- Fixes a skid's leg to the round hull of a small underwater vehicle.
- Hull: PVC pipe, 140 mm outside. The leg points radially out from it, 37 degrees from straight down.
- Leg: PVC pipe, 32 x 2.4 mm. Its square end stands in a spot face 69 mm from the hull's axis, which only locates it. The skid's axis is 164 mm from the hull's axis.
- The leg floods through two 3 mm holes, 4 mm from its end at the hull, on the two sides across the hull. They must stay open.
- Room: a bracket stands 27 mm ahead of the front legs' axes.
- Worst load: the vehicle is set down on one skid, with 330 N straight up on each leg.
- Sea water and sun. 48 a year.

The upward force acts (164 - 69) x sin 37 = 57 mm to the side of the leg's foot, so the joint has to carry 330 x 0.057 = 19 N m. A 32 mm pipe butted to the hull has far too little cement for that.

The socket spreads the moment over a foot 52 mm across, just inside the bracket. On that ring of cement, 52 outside and 32 inside, the bending stress is 1.6 MPa. The leg stands 27 mm deep, which leaves about 0.9 MPa of shear round it.

PVC is the natural choice, since solvent cement joins it to both pipes. The piece is turned with a 32.1 mm bore and a 40 mm neck, nearly 4 mm thick, that widens to the foot through a cone. Then the foot is coped to a radius of 70.1 mm, which leaves 0.1 mm for cement. Two 4 mm holes lie over the leg's vents, larger than these so that a small error doesn't close them.

The model, in build123d:

```python
"""Leg socket. The leg passes through it into a spot face, which locates both; its foot is coped to the hull, and open over the leg's vents.

z = 0 is the leg's end, 69 mm from the hull's axis; z points out along the leg, away from the hull, and x along the hull."""

from build123d import *

BOND = 0.1  # cement line
LEAD_IN = 0.4
HULL_D = 140
HULL_R = HULL_D / 2
PORT_FLOOR = 69
LEG_D = 32
LEG_FLOOR = PORT_FLOOR
LEG_VENT = 4
FOOT_D, FOOT_SKIRT, FOOT_T, FOOT_CONE, FOOT_NECK, FOOT_L, FOOT_VENT = 52, 4.5, 8, 14, 40, 27, 4
UP = (Align.CENTER, Align.CENTER, Align.MIN)
CUT = Mode.SUBTRACT


def section(*corners):
    """Half section of a round piece, from (diameter, z) corners."""
    with BuildSketch(Plane.XZ) as half:
        Polygon(*[(d / 2, z) for d, z in corners], align=None)
    return half.sketch


def drilled(d, depth):
    with Locations((0, 0, -depth)):
        Cylinder(d / 2, depth + 0.5, align=UP, mode=CUT)


def radial(r, z, count=3, start=0):
    """Places round the z axis, each with its own z pointing outward."""
    return [Rot(0, 0, start + k * 360 / count) * Pos(r, 0, z) * Rot(0, 90, 0) for k in range(count)]


FOOT_HOLES = radial(FOOT_D / 2, LEG_VENT, 2, 90)


def leg_socket_blank():
    bore = LEG_D + BOND
    with BuildPart() as blank:
        revolve(section((bore, -FOOT_SKIRT), (FOOT_D, -FOOT_SKIRT), (FOOT_D, FOOT_T), (FOOT_NECK, FOOT_CONE), (FOOT_NECK, FOOT_L - 1), (FOOT_NECK - 2, FOOT_L),
                        (bore + 2 * LEAD_IN, FOOT_L), (bore, FOOT_L - LEAD_IN)), Axis.Z)
    return blank.part


with BuildPart() as socket:
    add(leg_socket_blank())
    with Locations((0, 0, -LEG_FLOOR)):
        Cylinder(HULL_R + BOND, 2 * FOOT_D, rotation=(0, 90, 0), mode=CUT)
    with Locations(*FOOT_HOLES):
        drilled(FOOT_VENT, FOOT_D / 4)

result = socket.part
```
